This front closes the housing of a bench centrifuge, 554 mm wide and 344 mm high, and carries its controls. Measured from the housing's front plane, lower edge and middle, the control panel's centre is 77 mm forward and 286 mm up. The panel is 302 × 88 mm, faces 33° upwards and has M3 studs at ±145 and ±28 mm; its 272 × 70 mm circuit board must pass through from the front. A mains switch snaps from below into a 28.5 × 22 mm cut-out, 168 mm right and 19 mm forward. A 6 mm key must reach a shaft 232 mm right and 252 mm up. M4 fixing points lie 120 mm to each side, 9 mm up. The top is held by a steel frame behind the panel seat, which the panel's studs clamp in place and which hooks into the housing. It may stand out 125 mm, is wiped with ethanol, and is needed 1,500 times a year; large injection tools are ruled out.

A deep, rounded front without an injection tool points to thermoforming. I choose flame-rated ABS, as the part holds a mains switch. The sheet is drawn over a raised tool to a wall of 2.9 mm, and all openings are trimmed afterwards.

The process asks for draft and radii, so the sides lean 3° and the outward edges of every step are rounded. A drawn sheet can't follow a sharp inward corner, so where the steps meet one another and the flange the tool needs a radius of about the wall's thickness. I have the tool finished with a 6 mm ball-nosed cutter, which leaves 3 mm in all these corners; its shank tapers by no more than the sides' 3°, so that it reaches down to the flange. The model keeps these corners sharp, and the tool's drawing calls for the cutter and the radius. Three steps share out the depth: a shallow apron, a band across the width, and a console 444 mm wide that brings the sloping panel seat forward. The whole stands out about 110 mm. A flat flange round the steps lies against the housing.

The window is 278 × 64 mm seen from the front, or 76 mm along the slope. The board passes, and the panel still covers the edge by about 7 mm above and 5 mm below.

The apron's underside takes the switch, away from drips. The key gets a 9 mm hole, and two 5 mm holes under the apron take the fixing screws.

The model, in build123d:

```python
"""Fascia. y = 0 is the housing's front plane, and forward is -y; z = 0 is the bench top, 18 mm below the housing's lower edge."""

from math import radians, tan
from build123d import *

WIDTH = 554
FOOT_H, DECK, HEIGHT = 18, 362, 456
PLATE = 4
FLOOR = FOOT_H + PLATE
WALL_TAB_X = 120
ROCKER_AT = (168, -19)
ROCKER_CUT = (28.7, 22)
FASCIA_T, DRAFT, SLOPE = 2.9, 3, 33
APRON_W, APRON_DEPTH, APRON_Z, APRON_R = 542, 38, 32, 18
BAND_W, BAND_TOP, BAND_NOSE_Z, BAND_ROOT_Z = 548, (27, DECK - 5), 254, 158
CONSOLE_W, CONSOLE_TOP, CONSOLE_NOSE_Z, CONSOLE_ROOT_Z = 444, (46, DECK - 10), 246, 146
FASCIA_FIXING = (WALL_TAB_X, FLOOR + 5)
KEYHOLE = 9
PANEL_DROP = 57
PANEL_WINDOW = (278, 64)
PANEL_STUDS, M3_CLEAR = [(u, v) for u in (-145, 145) for v in (-28, 28)], 3.4
PANEL_SEAT = Pos(0, -CONSOLE_TOP[0], CONSOLE_TOP[1]) * Rot(90 - SLOPE, 0, 0) * Pos(0, -PANEL_DROP, 0)
WINDOW_Z = PANEL_SEAT.position.Z - 1
CAM_X, CAM_Z = 232, DECK - 92
UP = (Align.CENTER, Align.CENTER, Align.MIN)
CUT = Mode.SUBTRACT


def outline(corners, inset=0):
    """A polygon whose corners are (u, v) or (u, v, radius)."""
    with BuildSketch() as shape:
        Polygon(*[c[:2] for c in corners], align=None)
        for u, v, radius in (c for c in corners if len(c) == 3):
            fillet(shape.vertices().sort_by_distance((u, v, 0))[0], radius)
        if inset:
            offset(amount=-inset, kind=Kind.INTERSECTION)
    return shape.sketch


def mirrored(corners):
    """The right half of a polygon, and then its left half."""
    return corners + [(-u, *rest) for u, *rest in reversed(corners)]


def creases(part):
    """The edges of a part at which two faces meet at an angle."""
    normals = {}
    for face in part.faces():
        for edge in face.edges():
            normals.setdefault(edge, []).append(face.normal_at(edge @ 0.5))
    return [edge for edge, pair in normals.items() if pair[0].dot(pair[-1]) < 0.99]


def fascia_step(profile, width, radius, inset, front=(-150,)):
    """One step of the fascia: its profile between two drafted, rounded ends."""
    with BuildPart() as step:
        with BuildSketch(Plane.YZ):
            add(outline([(-depth, *rest) for depth, *rest in profile], inset))
        extrude(amount=WIDTH, both=True)
        with BuildSketch():
            add(outline(mirrored([(width / 2 + y * tan(radians(DRAFT)), y, *rest) for y, *rest in (front, (10,))]), inset))
        extrude(amount=HEIGHT, mode=Mode.INTERSECT)
        fillet([e for e in creases(step.part) if e.center().Y < 9], radius - inset)
    return step.part


def nose(top, nose_z, root_z):
    depth, z = top
    return [(-20, root_z), (depth + (z - nose_z) * tan(radians(SLOPE)), nose_z, 22), (depth, z, 10), (-20, z + (depth + 20) * tan(radians(DRAFT)))]


def fascia_form(inset):
    """The solid behind the fascia's outer face, or behind its inner face."""
    # Inward corners are sharp here; the tool's 6 mm ball-nosed cutter leaves them a radius of 3
    apron = [(depth, APRON_Z + depth * tan(radians(DRAFT))) for depth in (-20, 60)] + [(60, 280), (-20, 283)]
    with BuildPart() as form:
        add(fascia_step(apron, APRON_W, 6, inset, (-APRON_DEPTH, APRON_R)))
        add(fascia_step(nose(BAND_TOP, BAND_NOSE_Z, BAND_ROOT_Z), BAND_W, 7, inset))
        add(fascia_step(nose(CONSOLE_TOP, CONSOLE_NOSE_Z, CONSOLE_ROOT_Z), CONSOLE_W, 9, inset))
        with Locations((0, inset - FASCIA_T, (FOOT_H + DECK) / 2)):
            Box(WIDTH + 60, 20, DECK + 40, align=(Align.CENTER, Align.MIN, Align.CENTER))
    return form.part


with BuildPart() as fascia:
    add(fascia_form(0))
    add(fascia_form(FASCIA_T), mode=CUT)
    with Locations((0, 0, FOOT_H)):
        Box(WIDTH, 300, DECK - FOOT_H, align=UP, mode=Mode.INTERSECT)
    with BuildSketch(Plane(PANEL_SEAT)), Locations(*PANEL_STUDS):
        Circle(M3_CLEAR / 2)
    extrude(amount=5, both=True, mode=CUT)
    with BuildSketch(Plane.XZ):
        with Locations((0, WINDOW_Z)):
            RectangleRounded(*PANEL_WINDOW, 4)
        with Locations((CAM_X, CAM_Z)):
            Circle(KEYHOLE / 2)  # the emergency key goes in here
        with Locations(*mirrored([FASCIA_FIXING])):
            Circle(2.5)
    extrude(amount=120, mode=CUT)
    with BuildSketch(), Locations(ROCKER_AT):
        RectangleRounded(*ROCKER_CUT, 0.5)
    extrude(amount=APRON_Z + 6, mode=CUT)

result = fascia.part
```
